Cables climb the outer side of each lift column on a farm robot. Between two cable ties they need guiding, so that they stay in line and away from the lift.

- Cables on the fuller side: two of 9 mm and one of 5 mm.
- The ties sit 690 and 1,160 mm above the floor.
- The column's outer face has a vertical 6 mm slot for M5 nuts. Its front edge is 10 mm ahead of the slot's centre line.
- The platform's rear edge passes 50 mm ahead of that line.
- A fitter must be able to lay in another cable without pulling the plugs through.
- No load but the cables' own weight. Humid air, wiped daily.
- One on each column, twenty a year.

An open channel does this: cables are laid in from the side, plugs and all. Stock 6063 channel, 19.05 mm square with 1.59 mm walls, stays within the column's front edge, 10 mm from the slot. Sawing and two holes shape it. The cut edges, drawn square, are then broken by 0.3 mm, so that they spare the cables' sheaths and the fitter's hands, and anodising protects it.

Inside it measures 15.9 x 17.5 mm, or 277 mm². The three cables fill 2 x 64 + 20 = 148 mm², so they go in without force, but there is no room for another thick one.

The length is 400 mm. Between ties 470 mm apart, that leaves 70 mm in all for the cables to bend from the ties into the channel.

The 5.5 mm holes are 30 mm from each end, in the floor, so low M5 heads lie under the cables.

CAD program (FreeCAD, mm):

```python
"""Cable duct. Its back lies on the column's face at y = 0, with the slot's centre line at x = 0; z = 0 is its lower end, 740 mm above the ground."""

import FreeCAD as App
import Part
from FreeCAD import Vector

CLEAR = {2: 2.4, 2.5: 2.9, 3: 3.4, 4: 4.5, 5: 5.5, 6: 6.6, 8: 9}
DUCT = 19.05
DUCT_WALL = 1.59
DUCT_L = 400
DUCT_SCREWS = (30, 370)
Y = Vector(0, 1, 0)


def block(xs, ys, zs):
    return Part.makeBox(xs[1] - xs[0], ys[1] - ys[0], zs[1] - zs[0], Vector(xs[0], ys[0], zs[0]))


def both(half):
    return -half, half


def rods(d, points, along, length):
    return [Part.makeCylinder(d / 2, length, Vector(*p), along) for p in points]


part = block(both(DUCT / 2), (0, DUCT), (0, DUCT_L))
part = part.cut(block(both(DUCT / 2 - DUCT_WALL), (DUCT_WALL, DUCT), (0, DUCT_L)))
part = part.cut(rods(CLEAR[5], [(0, 0, z) for z in DUCT_SCREWS], Y, DUCT_WALL))

result = part.removeSplitter()
Part.show(result)
```
